- Removable front of a circuit breaker; it shuts two accessory pockets and carries the labels. Installers take it off.
- Datum: centre of the body's front face, 107 wide; y toward the line end (mm).
- Four bosses on the body, 7 diameter and 2.5 high, at x ±44, y ±41.5, take 2.9 tapping screws with heads 5.5 x 2.4.
- Driver notches for other screws begin at y ±52.2 and must stay open.
- A handle surround, 27.3 x 54.3 at its foot and 14.5 high, stands through it, centred at y 2.
- Around the surround a hood on the body rises 6.5 under the part and must clear it: 37 x 45 at its foot, centred at y 4, with an arch 26.2 wide whose foot runs from y -36.8 to 31.8.
- A test button, 6.2 x 6.8, slides through at x -47.2, y -17.5. Its wider flange, level with the body's face, must be stopped there against a 3 N spring.
- Touched by hand; must not feed a flame.
- Yearly need: 100,000.

Flame-retardant polycarbonate suits a thin cover that is handled and taken off. It is injection moulded as a tray with 2.2 walls, 9 high, drawn straight off its core.

The driver notches leave 104.4, so the length is 103. The width is 106.5, just inside the body. The opening clears the surround by 0.3 to 0.4 a side. The hood's 6.5 and the 2.2 wall take 8.7 of the height of 9, which leaves 0.3 clear above the hood.

At each screw a column reaches down to the body's boss. The screw therefore clamps 4 of solid plastic and doesn't bend the face. Its head sits in a 2.5 deep recess, below the surface.

The button needs more guidance than a 2.2 wall gives, so a sleeve runs down to the body's face. Its end also stops the button's flange. Two label fields, 31 x 36.5, are sunk 0.3.

The part in build123d (millimetres):

```python
"""Front cover.

z counts from the breaker's back, so the body's front face lies at FACE, 66; x and y are the brief's.
"""

from build123d import *

WIDTH = 107
SIDES = (-1, 1)
FACE = 66
FRONT = 75
DRAFT = 0.5
FRONT_L, FRONT_WALL, FRONT_SCREW_SEAT = 103, 2.2, 72.5
FRONT_SCREW_X, FRONT_SCREW_Y = 44, 41.5
FRONT_SCREWS = [(i * FRONT_SCREW_X, j * FRONT_SCREW_Y) for i in SIDES for j in SIDES]
SURROUND_W = 27
SURROUND_L = 54
SURROUND_Y = 2
BUTTON_X, BUTTON_Y, BUTTON_W, BUTTON_L = -47.2, -17.5, 6.2, 6.8
BOSS_TOP = 68.5
CLEARANCE = 3.2
CUT = Mode.SUBTRACT


def level(z):
    return Plane.XY.offset(z)


def pull(start, end, mode=Mode.ADD, taper=DRAFT):
    """Extrudes the last sketch from one height to another, narrowing by the draft as it goes."""
    prisms = extrude(amount=end - start, mode=Mode.PRIVATE).solids()
    lean = taper if end > start else -taper
    add([p.draft(p.faces() - p.faces().filter_by(Plane.XY), Plane.XY, lean).moved(Pos(Z=start)) for p in prisms], mode=mode)


width, under = WIDTH - 0.5, FRONT - FRONT_WALL
with BuildPart() as front:
    with BuildSketch():
        Rectangle(width, FRONT_L)
    pull(FACE, FRONT, taper=1)
    fillet(front.edges().group_by(Axis.Z)[-1].filter_by(Axis.X), 3.5)
    chamfer(front.edges().group_by(Axis.Z)[-1].filter_by(Axis.Y), 2)
    with BuildPart(mode=CUT) as hollow:
        with BuildSketch():
            RectangleRounded(width - 2 * FRONT_WALL, FRONT_L - 2 * FRONT_WALL, 2)
        pull(FACE, under, taper=1)
        fillet(hollow.edges().group_by(Axis.Z)[-1], 1.5)
    for radius, foot in ((5, FRONT_SCREW_SEAT - 2), (3.3, BOSS_TOP)):  # screw bosses
        with BuildSketch():
            with Locations(FRONT_SCREWS):
                Circle(radius)
        pull(under, foot, taper=1)
    with BuildSketch():  # the sleeve that guides the test button
        with Locations((BUTTON_X - 0.3, BUTTON_Y)):
            Rectangle(BUTTON_W + 4.2, BUTTON_L + 3.6)
    pull(under, FACE, taper=1)
    with BuildSketch():
        with Locations((0, SURROUND_Y)):
            RectangleRounded(SURROUND_W + 0.9, SURROUND_L + 0.9, 2.5)
        with Locations((BUTTON_X, BUTTON_Y)):
            RectangleRounded(BUTTON_W + 0.6, BUTTON_L + 0.6, 0.8)
    pull(FRONT, FACE, CUT)
    with BuildSketch():
        with Locations(FRONT_SCREWS):
            Circle(3.5)
    pull(FRONT, FRONT_SCREW_SEAT, CUT, 2)
    with Locations(FRONT_SCREWS):
        Hole(CLEARANCE / 2, FRONT)
    with BuildSketch(level(FRONT)):  # label fields
        with Locations([(i * 33, 7.7) for i in SIDES]):
            RectangleRounded(31, 36.5, 2)
    extrude(amount=-0.3, mode=CUT)

result = front.part
```
